Each slot of a motor's stator needs insulation between its copper wires and the steel, at up to 330 V and 130 °C. Measured from the motor's axis, the slot runs from 55 to 76.5 mm, widens evenly from 6.7 to 10.5 mm, has 0.8 mm floor corners and opens inward through a 2.5 mm mouth; the core is 136 mm long. Wires of 1.18 mm are fed in by hand through that mouth, 77 mm² of copper in all, then a strip 5.5 mm wide and 0.8 mm thick closes the slot from inside, and everything is varnished. The yearly need is 108,000.

Every tenth of wall takes room from the copper, yet the insulation must survive hand winding. I choose a PPSU profile with a 0.5 mm wall, extruded to the slot's shape with 0.02 mm of play and cut to length. PPSU bears 180 °C, and at this number an extrusion die pays.

The section is a closed channel except at the mouth, where two lips cover the backs of the tooth tips and leave the full 2.5 mm for the wires. The closing strip laps each lip by 1.5 mm. From wire to steel the surface path is then 0.8 mm round the strip's edge, 1.5 mm along the lip and 0.5 mm over its end: 2.8 mm. The liner is 142 mm long, so it stands 3 mm out of the core at each end, where the wires bend away over the steel's edge.

CAD program (CadQuery, mm):

```python
"""Slot liner."""

import math
import cadquery as cq

CORE_L = 136
SLOTS, TOOTH_W, SLOT_MOUTH, SLOT_TOP, SLOT_FLOOR, SLOT_R = 36, 2.9, 2.5, 55, 76.5, 0.8  # the teeth carry 1.2 T; copper fills 41% of a slot
SLOT_PITCH = 360 / SLOTS
LINER_T = 0.5
LINER_PROUD = 3
VARNISH = 0.02


def slot_half(x, inset=0):
    """Half the width of the slot on +x, between teeth with parallel flanks."""
    flank = math.radians(SLOT_PITCH / 2)
    return x * math.tan(flank) - (TOOTH_W / 2 + inset) / math.cos(flank)


LINER_L = CORE_L + 2 * LINER_PROUD


def liner_body(depth):
    """The liner's full section as a solid bar, at this depth under its outer face."""
    inset = VARNISH + depth
    top, floor = SLOT_TOP + inset, SLOT_FLOOR - inset
    top_half, floor_half = slot_half(top, inset), slot_half(floor, inset)
    return (
        cq.Workplane("XY")
        .polyline([(top, -top_half), (floor, -floor_half), (floor, floor_half), (top, top_half)])
        .close()
        .extrude(LINER_L)
        .edges("|Z and <X")
        .fillet(LINER_T + 0.1 - depth)
        .edges("|Z and >X")
        .fillet(SLOT_R - inset)
    )


mouth = (
    cq.Workplane("XY")
    .box(2 * LINER_T, SLOT_MOUTH, LINER_L, centered=(False, True, False))
    .translate((SLOT_TOP, 0, 0))
)

result = liner_body(0).cut(liner_body(LINER_T)).cut(mouth)
```
